This part joins the exhaust port in a bench turbomolecular pump's base to the backing hose, which users clamp on and off.

Measured from the port's centre on the base's flat:
- Port: 22 mm bore, with a counterbore 27.5 mm wide and 1.5 mm deep for a 22 x 2 mm O-ring. The counterbore has no inner wall.
- Four M4 threads, 9 mm deep, on a 49 mm circle at 45° to the vertical.
- The flat ends 21.4 mm to one side; stay on it.
- Hose end: KF25, 40 mm outside, rim 3 mm, back sloping at 15°, recess 26.2 x 2.5 mm.
- Its face: beyond the fixture plates' edge, 25 mm out, but within 45 mm.
- Leave room for the hose clamp and straight screw access.
- Air or inert gas inside, 1 bar to 4 mbar; room at 5 to 40 °C.
- 300 a year.

The stub has to seal at both ends and leave the clamp and screws within reach. I turn it in one piece from 304 stainless, so there is no weld to leak, and the KF25 face resists scratches better than aluminium would.

A 21.8 mm nose reaches 3 mm into the port. It forms the O-ring's missing inner wall, so vacuum can't draw the ring inward. The 5 mm flange closes the counterbore and squeezes the 2 mm cord to 1.5 mm.

The flange is turned to 58 mm and milled to 42.5 mm square, which keeps it on the flat. The M4 screws' 7 mm heads pass the 40 mm rim with 1 mm to spare.

Standing 30 mm out from the flat, the stub puts its face 5 mm beyond the plates and leaves about 16 mm between screw heads and sloping back for the clamp. The 19 mm bore leaves 1.4 mm of wall at the nose and 4.5 mm in the tube.

The part in OpenSCAD (millimetres):

```openscad
// Outlet stub.

$fn = 96;

eps = 0.01;

CLEAR_4 = 4.5;  // clearance hole
OUTLET_D = 22;
STUB_PCD = 49;

KF_D = 40;
KF_RIM = 3;
KF_RECESS = 26.2;
KF_DEEP = 2.5;
KF_TUBE = 28;
KF_TAPER = 15;

STUB_L = 30;
STUB_FLANGE = 58;
STUB_SQUARE = 42.5;
STUB_T = 5;
STUB_NOSE = 3;
STUB_BORE = 19;

// Half section between two lathe profiles.
module section() {
    taper_z = STUB_L - KF_RIM - (KF_D - KF_TUBE) / 2 * tan(KF_TAPER);
    polygon([
        // outside, from the nose up
        [(OUTLET_D - 0.2) / 2, -STUB_NOSE],
        [(OUTLET_D - 0.2) / 2, 0],
        [STUB_FLANGE / 2, 0],
        [STUB_FLANGE / 2, STUB_T],
        [KF_TUBE / 2, STUB_T],
        [KF_TUBE / 2, taper_z],
        [KF_D / 2, STUB_L - KF_RIM],
        [KF_D / 2, STUB_L],
        // inside, from the recess down
        [KF_RECESS / 2, STUB_L],
        [KF_RECESS / 2, STUB_L - KF_DEEP],
        [STUB_BORE / 2, STUB_L - KF_DEEP],
        [STUB_BORE / 2, -STUB_NOSE]
    ]);
}

module bolt_holes() {
    for (a = [45 : 90 : 315])
        rotate([0, 0, a])
            translate([STUB_PCD / 2, 0, -eps])
                cylinder(d = CLEAR_4, h = STUB_T + 2 * eps);
}

module stub() {
    difference() {
        intersection() {
            rotate_extrude() section();
            cube([STUB_SQUARE, STUB_SQUARE, 3 * STUB_L], center = true);
        }
        bolt_holes();
    }
}

stub();
```
